We need the body that joins a 205 W processor cooler to its socket, 30,000 a year. Datum: socket centre, underside z = 0, mm.

- Footprint 108 x 78 at the ends, wider at mid-side.
- Four pressed-in nut collars: seats 7.5, shoulders at z = 4.5, at (47, -34), (-47, 34), (0, ±35). Loads down: 450 N at mid-side, 225 N at the corners.
- Copper slug 70 x 50 from z = -0.2 to 3.5.
- Five 6 mm pipes along y, 8.5 pitch, centres z = 4.5, turning up at 12 radius to y = ±27.5. Their 40 x 31 cap tops out at z = 9.5.
- A 1.2 sheet support stands at z = 9.5, with 2.6 holes at (±22.5, ±10).
- The processor carrier needs 7.6 holes at (48, 33.5) and (-48, -33.5), 4.5 thick edges at x = ±52.5, y = ∓32, and clearance for 2 mm pins, 3 long, at (49, ±26).

Slug, cap and support are soldered.

The shape is full of pockets at different levels, and 30,000 a year pays for a die. I cast it in A380 aluminium and ream only the four collar seats. Nickel plating lets solder wet it.

The ends are 4.5 mm thick for the carrier's catches, and the middle is 9.5 mm, level with the pipe cap. Outside walls have 2° of draft. The sides swell to 86 mm to put metal round the mid-side nuts. Hollows from below leave a 3 mm roof on the heavy side rails, which helps the casting cool evenly.

The slug's pocket is 1 mm larger all round, and eight cast pips centre the slug within 0.2 mm. Above it, a well opens for the pipes. Two lands reach into the well and carry the support on four 2.4 mm pins, staked to 3.4 mm heads.

The corner seats leave only 1.1 mm of wall outside, fixed by the stud positions and the footprint. That is the weak spot to test.

CAD program (FreeCAD, mm):

```python
"""Base."""

import math

import FreeCAD as App
import Part
from FreeCAD import Vector

base_x, base_y, end_t, base_t = 54, 39, 4.5, 9.5
waist_y, bulge_y, ramp_top, ramp_foot, cast_draft = 41, 43, 32, 37.5, 2
base_side = [(35.5, base_y, 2), (33, waist_y, 2), (13.5, waist_y, 5), (8.5, bulge_y, 5)]  # x, y, radius
notch_x, notch_y, notch_r, latch_seat_x, latch_seat_y = 44.5, 17, 3.5, 52.5, 29
well_x, well_y, bay_x, bay_y = 23.5, 30, 6, 40
rail_hollow, rail_spacing, rail_wall = (22, 5, 2), (40, 71), 3
corner_nuts, middle_nuts = [(47, -34), (-47, 34)], [(0, -35), (0, 35)]
nuts = corner_nuts + middle_nuts
guide_at, guide_hole = (48, 33.5), 7.6
collar_hole = 7.5
land_x, land_y = 20.5, 14  # two lands reach into the well and carry the support
stakes = [(x, y) for x in (-22.5, 22.5) for y in (-10, 10)]
stake_d = 2.4
stake_head = 3.4
stake_head_h = 0.5
keys, key_d, key_h, key_room = [(49, -26), (49, 26)], 2, 3, 0.3  # at the +x end only: the carrier goes on one way round
slug_l = 70
slug_w = 50
slug_top = 3.5
slug_room = 1
pip_r, pip_play, pip_x, pip_y = 1.3, 0.2, 29, 18  # eight pips in the pocket centre the slug
pips = [(u * x, v * y) for x, y in ((pip_x, slug_w / 2 + pip_play + pip_r), (slug_l / 2 + pip_play + pip_r, pip_y)) for u in (-1, 1) for v in (-1, 1)]
opening_l = 46
sheet_t = 1.2


def outline(corners, z=0, grow=0):
    """A wire at height z from counterclockwise corners (u, v) or (u, v, radius), offset outward by grow."""
    normals = [
        Vector(b[1] - a[1], a[0] - b[0], 0).normalize()
        for a, b in zip(corners, corners[1:] + corners[:1])
    ]
    bends = []
    for i, (u, v, *r) in enumerate(corners):
        before, after = normals[i - 1], normals[i]
        corner = Vector(u, v, z)
        mitre = (before + after) * (1 / (1 + before.dot(after)))
        if r:
            radius = math.copysign(r[0], before.cross(after).z)  # negative at inward corners
            centre = corner - mitre * radius
            middle = (before + after).normalize()
            bends.append([centre + n * (radius + grow) for n in (before, middle, after)])
        else:
            bends.append([corner + mitre * grow])
    edges = []
    for bend, following in zip(bends, bends[1:] + bends[:1]):
        if len(bend) == 3:
            edges.append(Part.Arc(*bend).toShape())
        edges.append(Part.LineSegment(bend[-1], following[0]).toShape())
    return Part.Wire(edges)


def both_sides(half):
    """The corners of one side, and their mirror image in v."""
    return half + [(u, -v, *r) for u, v, *r in half[::-1]]


def rectangle(x, y, length, width, r):
    """The corners of a rounded rectangle centred on (x, y)."""
    return [(x + u * length / 2, y + v * width / 2, r) for u, v in ((-1, -1), (1, -1), (1, 1), (-1, 1))]


def drafted(corners, z, height, taper):
    """A solid from the outline at z, narrowing by taper degrees over its height; a negative height goes down."""
    grow = -abs(height) * math.tan(math.radians(taper))
    return Part.makeLoft([outline(corners, z), outline(corners, z + height, grow)], True, True)


def round_end(solid, z, radius):
    """The solid with the edges of its flat end at z rounded."""
    edges = [e for e in solid.Edges if all(abs(v.Z - z) < 1e-5 for v in e.Vertexes)]
    return solid.makeFillet(radius, edges)


def cones(points, bottom_r, top_r, height):
    """Upright cones that stand on z = 0 at the points."""
    return [Part.makeCone(bottom_r, top_r, height, Vector(x, y, 0)) for x, y in points]


def cylinders(points, r, z, height):
    """Upright cylinders that stand on z at the points."""
    return [Part.makeCylinder(r, height, Vector(x, y, z)) for x, y in points]


def base_coring():
    """What is cored from below: the slug's pocket, the side rails' hollows, and the holes for guide posts and keys."""
    pocket = drafted(
        rectangle(0, 0, slug_l + 2 * slug_room, slug_w + 2 * slug_room, 1),
        slug_top, -slug_top, -2 * cast_draft,
    )
    pocket = round_end(pocket, slug_top, 0.5)
    hollow_l, hollow_w, hollow_r = rail_hollow
    hollow_top = base_t - rail_wall
    hollows = []
    for u in (-1, 1):
        for v in (-1, 1):
            corners = rectangle(u * rail_spacing[0] / 2, v * rail_spacing[1] / 2, hollow_l, hollow_w, hollow_r)
            hollow = drafted(corners, hollow_top, -hollow_top, -2 * cast_draft)
            hollows.append(round_end(hollow, hollow_top, 1))
    return (
        [pocket.cut(cones(pips, pip_r - 0.25, pip_r, slug_top))]
        + hollows
        + cones([guide_at, (-guide_at[0], -guide_at[1])], guide_hole / 2 + 0.3, guide_hole / 2, end_t)
        + cones(keys, key_d / 2 + 2 * key_room, key_d / 2 + key_room, key_h + key_room)
    )


reamed = True
staked = True

notch = both_sides([(base_x, -notch_y, notch_r), (notch_x, -notch_y, notch_r)])
latch_seat = [(latch_seat_x, -base_y, 1.5), (latch_seat_x, -latch_seat_y, 0.5), (base_x, -latch_seat_y, 0.8)]
half = latch_seat + notch + [(base_x, base_y, 1)] + base_side + [(-x, y, r) for x, y, r in base_side[::-1]]
well = [(well_x, well_y, 3), (bay_x, well_y, 1), (bay_x, bay_y, 2), (-bay_x, bay_y, 2), (-bay_x, well_y, 1), (-well_x, well_y, 3)]

base = drafted(half + [(-x, -y, r) for x, y, r in half], 0, base_t, cast_draft)

ramp = Part.Face(outline([(ramp_top, base_t), (ramp_foot, end_t, 4), (base_x + 1, end_t), (base_x + 1, base_t)]))
ramp.rotate(Vector(0, 0, 0), Vector(1, 0, 0), 90)
ramp.translate(Vector(0, -bulge_y, 0))
ramp = ramp.extrude(Vector(0, 2 * bulge_y, 0))
base = base.cut(ramp).cut(ramp.mirror(Vector(0, 0, 0), Vector(1, 0, 0)))

well_room = drafted(both_sides(well), end_t, base_t - end_t, -2 * cast_draft)
base = base.cut(round_end(well_room, end_t, 0.5))

base = base.cut(
    drafted(rectangle(0, 0, opening_l, slug_w + 0.8, 2), slug_top, end_t - slug_top, -2 * cast_draft)
)

land_mid = (land_x + ramp_top) / 2
for x in (-land_mid, land_mid):
    land = rectangle(x, 0, ramp_top - land_x, 2 * land_y, 1.5)
    base = base.fuse(drafted(land, slug_top, base_t - slug_top, 2 * cast_draft))
base = base.removeSplitter()

stake_h = sheet_t + (0 if staked else stake_head_h * (stake_head / stake_d) ** 2)
base = base.fuse(cylinders(stakes, stake_d / 2, base_t, stake_h))
if staked:
    base = base.fuse(cylinders(stakes, stake_head / 2, base_t + sheet_t, stake_head_h))

base = base.cut(base_coring())
if reamed:
    base = base.cut(cylinders(nuts, collar_hole / 2, -2 * base_t, 4 * base_t))

result = base.removeSplitter()
Part.show(result)
```
